A robot picks up tools by a grooved stud, which six 6.35 mm balls hold from outside. This part guides stud and balls and passes the pull to an aluminium body. Depths are from the body's seat for it, which lies 2.5 mm below the tool's seating face.

- Stud: 13.9 mm across. The tool must never touch this part's top.
- Balls: evenly spaced, centres 5.3 mm deep, moving between radii 7.8 and 10.1 mm. None may fall into the empty bore.
- A cup-shaped piston, 21.4 mm inside, slides round the balls; its floor comes up to 11.3 mm deep.
- Body seat: 43.5 mm bore, with a 27 mm hole through its middle and solid metal for fixing between radii 16 and 20 mm.
- A module pocket cuts the seat off 18.8 mm from the axis on one side.
- Pull toward the tool: 3,430 N at worst, with the piston's push on the balls.
- Greased, indoors, 5 to 60 °C; 800 a year.

Balls under load would dent aluminium, so cap and ball sleeve are one piece of 420 stainless, turned, milled, hardened and then ground on the bore, the rim and both cap faces.

The sleeve is 21 mm outside, 14 mm inside and 10.5 mm long, which clears the piston's wall by 0.2 mm and its floor by 0.8 mm. Each 6.45 mm ball hole is milled from outside and ends in a spherical lip. The opening left at the bore is 6.27 mm high and narrower across, so the ball stays in.

The cap is 2.2 mm thick and lies 0.3 mm below the tool's seat. The pull bends it between sleeve and screws: 3,430 × 7.25/(2π × 10.5) = 377 N mm per mm, or about 470 MPa, which is modest for hardened steel.

Six countersunk M3 holes lie on a 35.5 mm circle at 35°, 90° and 145° to each side. With even 60° spacing, one countersink would always break into the flat at the pocket.

The part in CadQuery (millimetres):

```python
"""Receiver. z = 0 is the cap's underside."""

import math
import cadquery as cq

EDGE = 0.3  # broken edges
SMALL_EDGE = 0.2
LEAD = 0.5  # lead-in of a fit
BODY_H = 32.5
POCKET_BACK_X = -18.8
SCREW_HEAD_D = 6.72
SCREW_SINK, SCREW_CLEAR_D = 0.2, 3.4
SCREW_CSK_D = SCREW_HEAD_D + 2 * SCREW_SINK
CAP_SEAT_D, CAP_T, CAP_PLAY = 43.5, 2.2, 0.03
CAP_SINK = 0.3  # the tool plate bears on the body, never on the cap
CAP_SCREW_CIRCLE, CAP_SCREW_ANGLES = 35.5, (35, 90, 145, -145, -90, -35)
STUD_BORE_D = 14
SLEEVE_D, SLEEVE_L, SLEEVE_ROOT = 21, 10.5, 0.8
BALL_D, BALL_COUNT, BALL_DEPTH = 6.35, 6, 7.8  # 1/4 inch balls; depth under the coupling face
BALL_HOLE_D, BALL_SEAT_R = 6.45, 7.75  # each hole ends in a spherical lip centred at this radius
CAP_SEAT_Z = BODY_H - CAP_SINK - CAP_T
BALL_Z = BODY_H - BALL_DEPTH


def polar(radius, angle):
    return radius * math.cos(math.radians(angle)), radius * math.sin(math.radians(angle))


def spaced(count, start=0):
    return [start + k * 360 / count for k in range(count)]


CAP_SCREWS = [polar(CAP_SCREW_CIRCLE / 2, a) for a in CAP_SCREW_ANGLES]
BALL_ANGLES = spaced(BALL_COUNT)
CAP_R = (CAP_SEAT_D - CAP_PLAY) / 2

receiver = (
    cq.Workplane("XZ")
    .moveTo(SLEEVE_D / 2 - LEAD, -SLEEVE_L)
    .lineTo(SLEEVE_D / 2, LEAD - SLEEVE_L)
    .lineTo(SLEEVE_D / 2, -SLEEVE_ROOT)
    .tangentArcPoint((SLEEVE_D / 2 + SLEEVE_ROOT, 0), relative=False)
    .lineTo(CAP_R - LEAD, 0)
    .lineTo(CAP_R, LEAD)
    .lineTo(CAP_R, CAP_T - SMALL_EDGE)
    .lineTo(CAP_R - SMALL_EDGE, CAP_T)
    .lineTo(STUD_BORE_D / 2 + SMALL_EDGE, CAP_T)
    .lineTo(STUD_BORE_D / 2, CAP_T - SMALL_EDGE)
    .lineTo(STUD_BORE_D / 2, EDGE - SLEEVE_L)
    .lineTo(STUD_BORE_D / 2 + EDGE, -SLEEVE_L)
    .close()
    .revolve(360, (0, 0, 0), (0, 1, 0))
)

# flat, flush with the pocket's back wall
receiver = receiver.cut(
    cq.Workplane("XY", origin=(POCKET_BACK_X - CAP_SEAT_D / 2, 0, 0))
    .box(CAP_SEAT_D, CAP_SEAT_D, CAP_T, centered=(True, True, False))
)

receiver = (
    receiver.faces(">Z").workplane(origin=(0, 0, CAP_T))
    .pushPoints(CAP_SCREWS)
    .cskHole(SCREW_CLEAR_D, SCREW_CSK_D, 90, depth=CAP_T)
)

ball_hole_r = BALL_HOLE_D / 2
lip_x, lip_z = polar(ball_hole_r, 135)
ball_hole = (
    cq.Workplane("XZ", origin=(0, 0, BALL_Z - CAP_SEAT_Z))
    .moveTo(BALL_SEAT_R - ball_hole_r, 0)
    .threePointArc((BALL_SEAT_R + lip_x, lip_z), (BALL_SEAT_R, ball_hole_r))
    .lineTo(BALL_SEAT_R + BALL_D, ball_hole_r)
    .lineTo(BALL_SEAT_R + BALL_D, 0)
    .close()
    .revolve(360, (0, 0, 0), (1, 0, 0))
)
for angle in BALL_ANGLES:
    receiver = receiver.cut(ball_hole.rotate((0, 0, 0), (0, 0, 1), angle))

result = receiver
```
